Design the insulating box for a 400 V relay module, 15,000 a year. From the centre of the cooling face (x across, y along, z up) it takes a 31.5×91.5×3 mm baseplate, which alone touches the heat sink; 8.5 mm bushes 3.5 mm high under 10 mm washers at y ±40; soldered parts over 29×60 mm, to z 12.2; 23×2.5 mm risers at y ±28.75; 0.8 mm leads at ±(11.5, −21) and ±(7.5, −23.5); a 28.6×53 mm board at z 15.3, with 6×7.2 mm openings at ±(13, 8); a 29.9×61.3×2 mm lid, top at z 31; and a cover 34×65 mm inside on z 20, its 7.5 mm barbs reaching x ±16.1 at z 22, or 26 raised. Gel poured in afterwards to z 12.3 swells 0.7 cm³ and must not meet the epoxy, which ends at z 26.5; the base may reach 115 °C, and a cable pulls 351 N along y at z 36.

The box must part two fills and pass the cable pull to the screws. I mould it in flame-retardant, glass-filled PBT, which stays stiff at 115 °C.

- **Rim:** it stops 0.5 mm short of the cooling face, so the baseplate seats first.
- **Floor:** 1.2 mm thick, from z 13.2. The air over the gel is (29.8 × 60.8 − 2 × 23 × 2.5) × 0.9 = 1.5 cm³, enough for the swelling. Two chimneys through the board's openings fill and vent this room, and end 1.5 mm above the epoxy. The floor parts the fills only once sealant has shut its gaps, 0.2 mm round the risers and 0.1 mm round the leads; this goes on after the gel and before the board.
- **Funnels:** they narrow from 3.8 to 1 mm and guide the leads into the board, which rests on four seats.
- **Ears:** 3.5 mm thick at the screws, flush with the bushes, so the washers clamp them too. The pull lifts the far ear with about 351 × 33 / 86 = 135 N. Beside the screws they are cored to 2 mm walls.
- **Dents:** two on each long side hold the cover at both heights. They leave about 1.1 mm of wall and need two slides in the mould.
- **Lid:** it rests on four posts 2 mm square, one in each corner of the upper room, from the floor to z 29. There the room measures 29.9 × 61.3 mm, just like the lid, and without posts only the rounded corners would catch it, by 0.2 mm, so it could sink into the wet epoxy. The posts stand 1.3 mm clear of the risers.

CAD program (CadQuery, mm):

```python
"""Housing."""

from math import radians, tan
import cadquery as cq

SIDES = (-1, 1)
DRAFT = 0.6
MODULE_W = 34
MODULE_L = 94
MODULE_H = 31
FIX_PITCH = 80
PLATE_W, PLATE_L, PLATE_T, PROUD = 31.5, 91.5, 3, 0.5
TOWER_L, SHOULDER, EAR_H, EAR_SLOPE, NOTCH_W, NOTCH_Z, STEP_L = 65, 20, 13, 6, 13, 6.5, 18
BUSH_D = 8.5
ROOM_W, ROOM_L, CHIP_ROOM_W, WALL, SEAL_T = 29.6, 61, 30, 2, 0.2
FLOOR_Z, FLOOR_TOP, SEAT, SEAT_PITCH, FUNNEL = 13.2, 14.4, (10, 8), (20, 44), (3.8, 1)  # floor between chips and board
VENT_AT, VENT, VENT_WALL, VENT_TOP = (13, 8), (3.2, 4.4), 1.2, 28  # two chimneys fill and vent the chips' room
POST = 2  # square posts in the corners of the upper room carry the lid
BAR_W = 23
BAR_T = 2.5
BAR_OUT = 30
GATE_AT, CATHODE_AT = (-11.5, 21), (-7.5, 23.5)
BOARD_Z = 15.3
BARB_Z = 22
BARB = 0.9
BARB_W = 7.5
LUG_RISE = 4
HALVES = (0, 180)
VENTS = [(s * VENT_AT[0], s * VENT_AT[1]) for s in SIDES]


def drafted(w, l, z0, z1, at=((0, 0),), r=0, taper=DRAFT):
    """Blocks of w x l at z0, which narrow toward z1."""
    less = 2 * abs(z1 - z0) * tan(radians(taper))
    start = cq.Sketch().rect(w, l)
    end = cq.Sketch().rect(w - less, l - less)
    if r:
        start = start.vertices().fillet(r).reset()
        end = end.vertices().fillet(r - less / 2).reset()
    block = (
        cq.Workplane("XY")
        .placeSketch(start.moved(cq.Location((0, 0, z0))), end.moved(cq.Location((0, 0, z1))))
        .loft(ruled=True)
    )
    blocks = cq.Workplane("XY")
    for x, y in at:
        blocks = blocks.union(block.translate((x, y, 0)))
    return blocks


def cone(r0, r1, z0, z1, at):
    return cq.Workplane(obj=cq.Solid.makeCone(r0, r1, z1 - z0, cq.Vector(*at, z0), cq.Vector(0, 0, 1)))


def turned(body, angle):
    return body.rotate((0, 0, 0), (0, 0, 1), angle)


def grown(size, by):
    return [side + 2 * by for side in size]


def lower_room(top):
    return drafted(CHIP_ROOM_W, ROOM_L, PLATE_T, top, r=0.8)


def upper_room():
    """The room over the floor, less the board's seats, the chimneys and the lid's posts, and the lid's seat."""
    seats = [(s * SEAT_PITCH[0] / 2, t * SEAT_PITCH[1] / 2) for s in SIDES for t in SIDES]
    corners = [(s * ROOM_W / 2, t * ROOM_L / 2) for s in SIDES for t in SIDES]
    return (
        drafted(ROOM_W, ROOM_L, FLOOR_TOP, MODULE_H, r=0.8, taper=-DRAFT)
        .union(drafted(ROOM_W + 0.6, ROOM_L + 0.6, MODULE_H - WALL, MODULE_H, taper=-DRAFT))
        .cut(drafted(*grown(VENT, VENT_WALL), FLOOR_TOP, VENT_TOP, at=VENTS, r=0.8))
        .cut(drafted(*SEAT, FLOOR_TOP, BOARD_Z, at=seats))
        # only the inner quarter of each block stands in the room, as a post
        .cut(drafted(2 * POST, 2 * POST, FLOOR_TOP, MODULE_H - WALL, at=corners))
    )


def housing_hollows():
    """What is cored from below: the baseplate's seat, the chips' room, the leads' funnels and the four cheeks"""
    cheek, ear = (MODULE_W - NOTCH_W) / 2, (MODULE_L - TOWER_L) / 2
    hollow = (
        drafted(cheek - 2 * WALL, ear - WALL, PLATE_T, SHOULDER - WALL)
        .faces(">Z").edges(">Y").chamfer(EAR_SLOPE)
    )
    p = drafted(PLATE_W + 0.5, PLATE_L + 0.5, PROUD, PLATE_T, r=2).union(lower_room(FLOOR_Z))
    # a bed of soft sealant takes the walls' growth
    p = p.union(drafted(PLATE_W + 0.5, TOWER_L + 3, PROUD, PLATE_T + SEAL_T))
    for half in HALVES:
        for at in (GATE_AT, CATHODE_AT):
            p = p.union(turned(cone(FUNNEL[0] / 2, FUNNEL[1] / 2, FLOOR_Z, BOARD_Z, at), half))
        for s in SIDES:
            place = (s * (NOTCH_W + cheek) / 2, (TOWER_L + ear - WALL) / 2, 0)
            p = p.union(turned(hollow.translate(place), half))
    return p


p = drafted(MODULE_W, MODULE_L, PROUD, SHOULDER)

# slopes on the ears
slope_top = MODULE_L / 2 - (SHOULDER - PROUD) * tan(radians(DRAFT)) - EAR_SLOPE
slope_end = MODULE_L / 2 - (EAR_H - PROUD) * tan(radians(DRAFT))
run, drop = slope_end - slope_top, SHOULDER - EAR_H
wedge = (
    cq.Workplane("YZ")
    .polyline([
        (slope_top - run, SHOULDER + drop),
        (slope_end + run, EAR_H - drop),
        (slope_end + run, SHOULDER + drop),
    ])
    .close()
    .extrude(MODULE_W, both=True)
)
for half in HALVES:
    p = p.cut(turned(wedge, half))

p = p.union(drafted(MODULE_W, TOWER_L, PROUD, MODULE_H))
notches = [(0, s * MODULE_L / 2) for s in SIDES]
p = p.cut(drafted(NOTCH_W, MODULE_L - TOWER_L - 1, NOTCH_Z, SHOULDER, at=notches, r=2, taper=-DRAFT))
p = p.cut(drafted(MODULE_W, STEP_L, MODULE_H - WALL, MODULE_H, taper=-DRAFT))  # step between the terminals
p = p.cut(housing_hollows()).cut(upper_room())
p = p.cut(drafted(*VENT, FLOOR_Z, VENT_TOP, at=VENTS, r=0.5, taper=-DRAFT))
bars = [(0, s * (BAR_OUT - BAR_T / 2)) for s in SIDES]
p = p.cut(drafted(BAR_W + 0.5, BAR_T + 0.4, FLOOR_Z, FLOOR_TOP, at=bars, taper=-DRAFT))
for s in SIDES:
    p = p.cut(cone(BUSH_D / 2 + 0.08, BUSH_D / 2 + 0.12, PLATE_T, NOTCH_Z, (0, s * FIX_PITCH / 2)))

# dents for the cover's barbs; the upper pair holds it over lugs
dents = (
    cq.Workplane("ZY", origin=(MODULE_W / 2, 0, 0))
    .pushPoints([(BARB_Z - 0.3, 0), (BARB_Z - 0.3 + LUG_RISE, 0)])
    .rect(2.6, BARB_W + 2.5)
    .extrude(BARB + 0.1, taper=DRAFT)
)
for half in HALVES:
    p = p.cut(turned(dents, half))

result = p
```
